- A robot's cast base is open underneath, so that a technician can reach the waist motor's screws. This part closes that opening.
- Datum: the floor on which the base stands, with the waist axis as centre.
- The opening is 180 mm across. Round it lies a milled seat, 205.5 mm across and facing down, 4.5 mm above the floor.
- The seat has six M3 threads, 6.5 mm deep, on a 194 mm circle, the first at 30° from straight ahead.
- Everything, screw heads included, must stay clear of the floor.
- The motor's lower end stands 6 mm above the floor, so nothing may rise much above the seat.
- It carries no load and keeps out fingers, tools and swarf. Dry indoor use.
- Needed: 400 a year.

Only 4.5 mm lies between seat and floor, so the plate has to be thin and flat. Steel sheet of 1.2 mm, cut by laser and zinc plated, is stiff enough for a cover that bears nothing.

Its underside then lies 3.3 mm above the floor. M3 button heads are about 1.65 mm high and keep as much again clear below them. A plain disc also leaves the space under the motor free.

The disc is 204 mm across, 1.5 mm less than the seat, so it drops in without fitting. It overlaps the opening by 12 mm all round. Six 3.4 mm holes match the threads, with 3.3 mm of sheet left outside each.

The part in build123d (millimetres):

```python
"""Bottom plate. z = 0 is its underside, 3.3 mm above the floor; x points straight ahead."""

import math
from build123d import *

SHEET = 1.2
CLEAR = {3: 3.4, 4: 4.5, 5: 5.5, 6: 6.6}
FLOOR = Plane.XY


def circle_of(d, count, start=0, at=(0, 0)):
    return [polar(d / 2, start + 360 * k / count, at) for k in range(count)]


def polar(r, angle, at=(0, 0)):
    return at[0] + r * math.cos(math.radians(angle)), at[1] + r * math.sin(math.radians(angle))


BOTTOM_D = 204
BOTTOM_SCREWS = circle_of(194, 6, 30)


def prism(plane, face, start, end, mode=Mode.ADD, taper=0):
    extrude(plane.offset(start).location * face, amount=abs(end - start), dir=plane.z_dir * math.copysign(1, end - start), taper=taper, mode=mode)


def rods(plane, points, d, start, end, mode=Mode.ADD):
    add([Solid.make_cylinder(d / 2, abs(end - start), Plane(plane.from_local_coords((*p, min(start, end))), plane.x_dir, plane.z_dir)) for p in points], mode=mode)


def holes(plane, points, d, start, end):
    rods(plane, points, d, start, end, Mode.SUBTRACT)


outline = Face(Wire.make_circle(BOTTOM_D / 2))
screws = BOTTOM_SCREWS
m = 3
t = SHEET

with BuildPart() as plate:
    prism(FLOOR, outline, 0, t)
    holes(FLOOR, screws, CLEAR[m], 0, t)

result = plate.part
```
